On a robot floor track, a guide rail and a drive rack must lie parallel on one beam. This piece carries their far half, 1,662.5 mm long; another seat continues from its near end, the datum. Across, measured inward from the rail's centre line, the beam's top runs from -50 to 70 mm, the rack's back is at 79 mm and its M8 screws at 91 mm, and the pinion's tips pass at 110 mm, 3 mm below the rail's foot. The rail is 45 mm wide, on M12 screws every 105 mm from 52.5 mm; the rack's screws come every 125 mm from 85 mm. M6 cam screws at 30.5 mm push the rail outward, and M5 screws, every 410 mm from 395 mm, hold a light guard at 48 mm. The rail carries up to 11.5 kN and the rack 13.2 kN lengthwise. The welded bed is stress-relieved first. Yearly need: 300.

Rail and rack each need a flat land and a shoulder, and both must agree over the whole bed. I weld a 140 x 20 mm S235 flat to the beam, and mill it only after stress relief, then grind it in one clamping with the next seat and the two on the bed's other beam, so that both guide rails lie in one plane.

The lands are cut 5 mm down. That leaves a 13.5 mm shoulder outside the rail and a 9 mm one behind the rack. A relief 4 mm wide and 0.6 mm deep at the foot of each gives the grinding wheel room.

The inner edge is 104 mm from the rail's centre, 6 mm clear of the pinion's tips, and still leaves 21 mm of land under the rack beside the relief. The rack's screws fall in the part that overhangs the beam, so their threads go right through.

The remaining 15 mm holds the M12 threads, and blind M6 threads for the cams and M5 for the guard. A dowel near the far end fixes the rack once it is aligned. Its 8 mm hole is drawn finished, but is drilled only then, through the rack's pilot hole, and both are reamed as one.

The model, in build123d:

```python
"""Far rack seat. The origin is level with its underside, under the rail's centre line and 52.5 mm before the near end; x points outward, y to the far end."""

from math import pi
from build123d import *

CORE = {4: 3.3, 5: 4.2, 6: 5, 8: 6.8, 10: 8.5, 12: 10.2, 16: 14, 20: 17.5}  # tap drills
BLIND = {4: (8, 10), 5: (9.5, 11), 6: (9.5, 11)}  # blind tapped holes: depth of thread, depth of core


def row(count, pitch, middle=0):
    return [middle + (k - (count - 1) / 2) * pitch for k in range(count)]


BED_L = 3510
END_T = 20
FLANGE_T = 20
BEAM_L = BED_L - 2 * (END_T + FLANGE_T)
RAIL_X = 420
RAIL_W = 45
RAIL_Y = row(33, 105)
CAM_D = 16
CAM_X = RAIL_X - RAIL_W / 2 - CAM_D / 2
CAM_Y = {-1: RAIL_Y[2::3], 1: RAIL_Y[::3]}
SEAT_T, SEAT_CUT = 20, 5
SEAT_OUT = {-1: 452, 1: 456}  # the rack seat's raw edge keeps clear of the pinion
SEAT_RELIEF_W, SEAT_RELIEF_DEPTH = 4, 0.6  # for the grinding wheel, at the foot of each locating shoulder
SEAT_W = {-1: 75, 1: 140}
SEAT_JOINT = (RAIL_Y[16] + RAIL_Y[17]) / 2  # two bars butt on each beam, as the milling table takes 2,440; they are ground as one seat, over the bed's whole length
SEAT_SPAN = {-1: (-BEAM_L / 2, SEAT_JOINT), 1: (SEAT_JOINT, BEAM_L / 2)}
PINION_TEETH = 25
FELT_TEETH = 18
TOOTH_PITCH = 40 / 3
PINION_R, FELT_R = (teeth * TOOTH_PITCH / (2 * pi) for teeth in (PINION_TEETH, FELT_TEETH))
DRIVE_X = 253
PITCH_X = DRIVE_X + PINION_R
RACK_BACK = 35
RACK_L = 3000
RACK_SHORT_L = 400
RACK_HOLE_X, RACK_HOLE_PITCH, RACK_PIN_IN = 23, 125, 30
RACK_PIN_D = 8
RACK_START = -(RACK_SHORT_L + RACK_L) / 2
RACKS = [(RACK_START, RACK_SHORT_L), (RACK_START + RACK_SHORT_L, RACK_L)]
RACK_SHOULDER_W = 9


def rack_screw_y(length):
    return [(k + 0.5) * RACK_HOLE_PITCH for k in range(length // RACK_HOLE_PITCH)]


def rack_pin_y(length):
    return [RACK_PIN_IN, length - RACK_PIN_IN]


RACK_SCREWS = [(PITCH_X + RACK_HOLE_X, start + y) for start, length in RACKS for y in rack_screw_y(length)]
RACK_PINS = [(PITCH_X + RACK_HOLE_X, start + y) for start, length in RACKS for y in rack_pin_y(length)]
COVER_GAP = 1
GUARD_X = 361
GUARD_L = BEAM_L / 2 - COVER_GAP
GUARD_Y = row(2, GUARD_L + COVER_GAP)
GUARD_SCREW_X, GUARD_SCREW_Y = 11, row(5, 410)
GUARD_SCREWS = [(GUARD_X + GUARD_SCREW_X, g + y) for g in GUARD_Y for y in GUARD_SCREW_Y]
HIGH = (Align.CENTER, Align.CENTER, Align.MAX)


def holes(points, d, depth, plane):
    """Holes that start on the plane and run against its normal."""
    with Locations(plane), Locations(*points):
        Cylinder(d / 2, depth, align=HIGH, mode=Mode.SUBTRACT)


def blind_threads(points, size, plane):
    thread, core = BLIND[size]
    holes(points, size, thread, plane)
    holes(points, CORE[size], core, plane)


def level(z):
    return Plane.XY.offset(z)


def seat_points(side, end, points):
    """Those of the bed's points that lie on this bar, from the rail's middle."""
    start, stop = SEAT_SPAN[end]
    return [(side * (x - RAIL_X), y) for x, y in points if start < y < stop]


def seat_lands(side):
    inner, shoulder, back = SEAT_OUT[side] - SEAT_W[side], RAIL_X + RAIL_W / 2, PITCH_X + RACK_BACK
    return [(inner, shoulder)] if side < 0 else [(inner, back), (back + RACK_SHOULDER_W, shoulder)]


side = 1
end = 1

(start, stop), face = SEAT_SPAN[end], level(SEAT_T - SEAT_CUT)
with BuildPart() as seat:
    with BuildSketch():
        with Locations((side * (SEAT_OUT[side] - SEAT_W[side] / 2 - RAIL_X), (start + stop) / 2)):
            Rectangle(SEAT_W[side], stop - start)
    extrude(amount=SEAT_T)
    with BuildSketch(face):
        for a, b in seat_lands(side):
            with Locations((side * ((a + b) / 2 - RAIL_X), 0)):
                Rectangle(b - a, BEAM_L)
    extrude(amount=SEAT_CUT, mode=Mode.SUBTRACT)
    with BuildSketch(face):
        with Locations(*[(side * (shoulder - SEAT_RELIEF_W / 2 - RAIL_X), 0) for _, shoulder in seat_lands(side)]):
            Rectangle(SEAT_RELIEF_W, BEAM_L)
    extrude(amount=-SEAT_RELIEF_DEPTH, mode=Mode.SUBTRACT)
    holes(seat_points(side, end, [(RAIL_X, y) for y in RAIL_Y]), 12, SEAT_T, face)
    blind_threads(seat_points(side, end, [(CAM_X, y) for y in CAM_Y[side]]), 6, face)
    if side > 0:
        holes(seat_points(side, end, RACK_SCREWS), 8, SEAT_T, face)
        holes(seat_points(side, end, RACK_PINS), RACK_PIN_D, SEAT_T, face)
        blind_threads(seat_points(side, end, GUARD_SCREWS), 5, face)

result = seat.part
```
